This is the middle frame of a three-part dressing-table mirror with an arched top. 3,000 a year, painted.

Datum: centre of the bottom edge and the back face, in mm. The 3 mm glass should be visible from 103 to 503 up. A 3 mm backing closes it in from behind; you place its screws.

The side edges are 436 apart and carry the side mirrors' hinges, centred 89 and 466 up. Each has three 3 x 25 screws, 22 apart, 7.5 in front of the back face. The hinge pins are 16 in front of that face, and the side mirrors fold flat over the front, so stay behind the pins.

Two rear supports are bolted on, M6, at ±201, 40 and 330 up. The bolts reach 11 into the frame and pull up to 25 N each. Three 4 mm screws enter 23 from below, at 0 and ±140, 7.5 in front of the back face.

One piece of 15 mm MDF, routed from both faces, stays 1 mm behind the hinge pins and has no corner joints to open.

The members are 40 mm wide. The sight opening is 356 mm wide, and it starts 40 mm up and ends well above 503 mm, even at its sides. The top is an arc that rises from 558 mm at the edges to 615 mm.

From behind, a rebate 7 mm wide and 3.5 mm deep takes the glass with 1.5 mm clearance all round and leaves a lip 11.5 mm thick. The visible edges are rounded 2 mm.

Plain screws in MDF would wear if the supports were taken off often. The bolts therefore run in screw-in metal nuts, in 9 mm holes 12 mm deep, which leave 3 mm of face.

Hinge and foot screws have pilots 25 mm deep. These end 8 mm short of the rebate.

The model, in FreeCAD:

```python
"""Centre frame, lying on its back: y runs up the mirror, z from the back face to the front."""

import FreeCAD as App
import Part
from FreeCAD import Vector

PILOT = {3: 2.1, 3.5: 2.5, 4: 2.8, 4.2: 3}
PLINTH_PILOT = 25
BACKING_PILOT = 10
HINGE_PILOT = 25
FRAME_T, FRAME_EASE, SIGHT_R = 15, 2, 10
CENTRE_W, CENTRE_H, SHOULDER_H, CENTRE_MEMBER = 436, 615, 558, 40
GLASS_SEAT = 3.5
GLASS_REBATE = 7
SCREW_IN = 19
PLINTH_SCREW_PITCH = 140
SUPPORT_X = 201
INSERT_HOLE = 9
INSERT_DEPTH = 12
FRAME_BOLTS = (40, 330)
HINGE_HEIGHTS = (89, 466)
HINGE_ROW = (-22, 0, 22)
FRAME_INSERTS = [(x, y) for x in (-SUPPORT_X, SUPPORT_X) for y in FRAME_BOLTS]
PLINTH_SCREWS = [k * PLINTH_SCREW_PITCH for k in (-1, 0, 1)]
HINGE_SCREWS = [h + z for h in HINGE_HEIGHTS for z in HINGE_ROW]
CENTRE_SCREWS = [(s * x, y) for s in (-1, 1) for x, y in ((70, SCREW_IN), (70, 590), *[(CENTRE_W / 2 - SCREW_IN, y) for y in (150, 380, 540)])]


def holes(points, d, depth, direction):
    return [Part.makeCylinder(d / 2, depth, Vector(*p), direction) for p in points]


def centre_outline():
    x = CENTRE_W / 2
    left, right = Vector(-x, SHOULDER_H, 0), Vector(x, SHOULDER_H, 0)
    sides = Part.makePolygon([left, Vector(-x, 0, 0), Vector(x, 0, 0), right])
    top = Part.Arc(right, Vector(0, CENTRE_H, 0), left).toShape()
    return Part.Face(Part.Wire(sides.Edges + [top]))


def inside(outline, inset, radius):
    """The outline moved inward, with round corners."""
    return outline.makeOffset2D(-inset - radius).makeOffset2D(radius)


def sight(outline, member, wider=0):
    return inside(outline, member - wider, SIGHT_R + wider)


def mirror_frame(member, screws):
    outline = centre_outline()
    body = outline.extrude(Vector(0, 0, FRAME_T))
    body = body.cut(sight(outline, member).extrude(Vector(0, 0, FRAME_T)))
    front = [e for e in body.Edges if e.BoundBox.ZMin > FRAME_T - 0.01]
    body = body.makeFillet(FRAME_EASE, front)
    body = body.cut(sight(outline, member, GLASS_REBATE).extrude(Vector(0, 0, GLASS_SEAT)))
    return body.cut(holes([(x, y, 0) for x, y in screws], PILOT[3], BACKING_PILOT, Vector(0, 0, 1)))


frame = mirror_frame(CENTRE_MEMBER, CENTRE_SCREWS)
frame = frame.cut(holes([(x, y, 0) for x, y in FRAME_INSERTS], INSERT_HOLE, INSERT_DEPTH, Vector(0, 0, 1)))
for s in (-1, 1):
    side = [(s * CENTRE_W / 2, y, FRAME_T / 2) for y in HINGE_SCREWS]
    frame = frame.cut(holes(side, PILOT[3], HINGE_PILOT, Vector(-s, 0, 0)))
frame = frame.cut(holes([(x, 0, FRAME_T / 2) for x in PLINTH_SCREWS], PILOT[4], PLINTH_PILOT, Vector(0, 1, 0)))

result = frame
Part.show(result)
```
